The rear bearing of a servo motor, 35 mm outside, must be held fast in its housing, because it fixes the shaft's position along the axis. The bearing's rear face is the datum, and it stands 0.2 mm proud of the hub round it. The hub offers four M3 threads on a 43 mm circle. A lock nut 25 mm across turns with the shaft just behind the datum. Other screw heads begin 2.5 mm behind the datum, 23 mm from the axis. The shaft pushes rearward with up to 395 N: 150 N from the load, 80 N from a preload washer and, while the holding brake is on, up to 165 N from the brake's spring. 6,000 are needed a year.

A flat ring does the job, blanked and pierced in one stroke of a compound die so that the holes stay true to the bore. I take S355, zinc plated, 1.9 mm thick. That stays under the neighbouring screw heads with 0.6 mm to spare.

The bore is 30 mm. It clears the turning nut by 2.5 mm all round and still overlaps the bearing's outer ring by 2.5 mm. The outside is 53 mm, which leaves 3.3 mm of metal beyond the four 3.4 mm screw holes.

The bearing stands 0.2 mm proud, so the screws bend the cap slightly as they pull it down. The cap therefore always presses on the bearing and never rests on the hub first. Each screw carries about 99 N of the 395 N push, which is little for an M3.

The part in build123d (millimetres):

```python
"""Bearing cap."""

from math import cos, radians, sin
from build123d import *

CLEAR = {2.5: 2.7, 3: 3.4, 4: 4.5, 5: 5.5}
MOUNT_CIRCLE = 115
SHOULDER_D = 30
CAP_D = 53
CAP_T = 1.9
CAP_CIRCLE = 43
BOSS_CIRCLE = 92.5
BRAKE_CIRCLE = 64
CUT = Mode.SUBTRACT


def polar(r, angle, *z):
    return (r * cos(radians(angle)), r * sin(radians(angle)), *z)


def bolt_circle(d, count, start=0):
    return [polar(d / 2, start + 360 * k / count) for k in range(count)]


def annulus(outside, bore, z=0):
    with BuildSketch(Plane.XY.offset(z)) as sketch:
        Circle(outside / 2)
        Circle(bore / 2, mode=CUT)
    return sketch.sketch


MOUNT_HOLES, BOSSES, BRAKE_SCREWS, CAP_SCREWS = (bolt_circle(d, 4, 45) for d in (MOUNT_CIRCLE, BOSS_CIRCLE, BRAKE_CIRCLE, CAP_CIRCLE))

with BuildPart() as cap:
    extrude(annulus(CAP_D, SHOULDER_D), CAP_T)
    with Locations(*CAP_SCREWS):
        Hole(CLEAR[3] / 2)

result = cap.part
```
